- Closes the outer face of a toy-sized robot wheel and passes the centre screw's pull into the hub.
- Datum: the axle at the wheel's middle plane; z outward, in mm.
- Hub opening: radius 15.8 at its floor and 16.2 at z = 13.7, then flared to 17.2 at the face, z = 14.7. Inside, four bosses at radius 12, 4.8 across, rise to z = 9.5.
- The hub's centre offers a flat seat at z = 2.5, 8.2 across, with one side cut straight 3.3 from the axis and a 2.9 hole for the screw.
- Centre screw: 2.5 mm, 35 long, head 4.8 across and 2.1 high, its underside at z = 14. The head must not stand out. Pull about 100 N.
- Nothing may pass z = 18.
- Handled by pupils, indoors. 16,000 a year.

The screw's pull must reach a seat 11.5 mm below its head. A cap resting on its rim would bow, so a central stem carries the force instead. The stem is 5.6 mm across at its foot, with a 3.1 mm bore: 17 mm², or 6 MPa at 100 N.

The head sits in a recess 6 mm across. Its top is at z = 16.1, half a millimetre under the cap's top at 16.6.

The disc is 32 mm across, and a short skirt runs down to z = 11.5 inside the hub's opening, about 0.3 mm clear all round at its tightest. The skirt ends 2 mm above the bosses. From its flat middle the top slopes to the rim at z = 14.6, level with the hub's face, so no edge stands out.

It is moulded in ABS with walls of about 1.3 to 1.7 mm. Recess, stem and skirt all taper along the pull, so a plain two-part mould makes it.

The part in build123d (millimetres):

```python
"""Wheel cap."""

from build123d import *

CLEAR_M25 = 2.9
PILOT_HEIGHT = 2.5
CAP_D, CAP_FLAT_D, CAP_TOP, CAP_RIM, CAP_SKIRT, CAP_WALL = 32, 19.5, 16.6, 14.6, 11.5, 1.6
CAP_RECESS_D, CAP_SEAT, CAP_STEM_D = 6, 14, 6

r, hole, under = CAP_D / 2, CLEAR_M25 / 2, CAP_TOP - CAP_WALL
with BuildPart() as cap:
    with BuildSketch(Plane.XZ):
        Polygon((hole - 0.05, CAP_SEAT), (hole + 0.1, PILOT_HEIGHT), (CAP_STEM_D / 2 - 0.2, PILOT_HEIGHT), (CAP_STEM_D / 2, CAP_SEAT - CAP_WALL - 0.6),
                (CAP_RECESS_D / 2 + CAP_WALL - 0.2, CAP_SEAT - CAP_WALL + 0.4), (CAP_RECESS_D / 2 + CAP_WALL, under), (CAP_FLAT_D / 2 - 0.3, under),
                (r - CAP_WALL - 0.1, CAP_RIM - CAP_WALL + 0.4), (r - CAP_WALL, CAP_SKIRT), (r - 0.3, CAP_SKIRT), (r, CAP_RIM),
                (CAP_FLAT_D / 2, CAP_TOP), (CAP_RECESS_D / 2, CAP_TOP), (CAP_RECESS_D / 2 - 0.1, CAP_SEAT), align=None)
    revolve()

result = cap.part
```
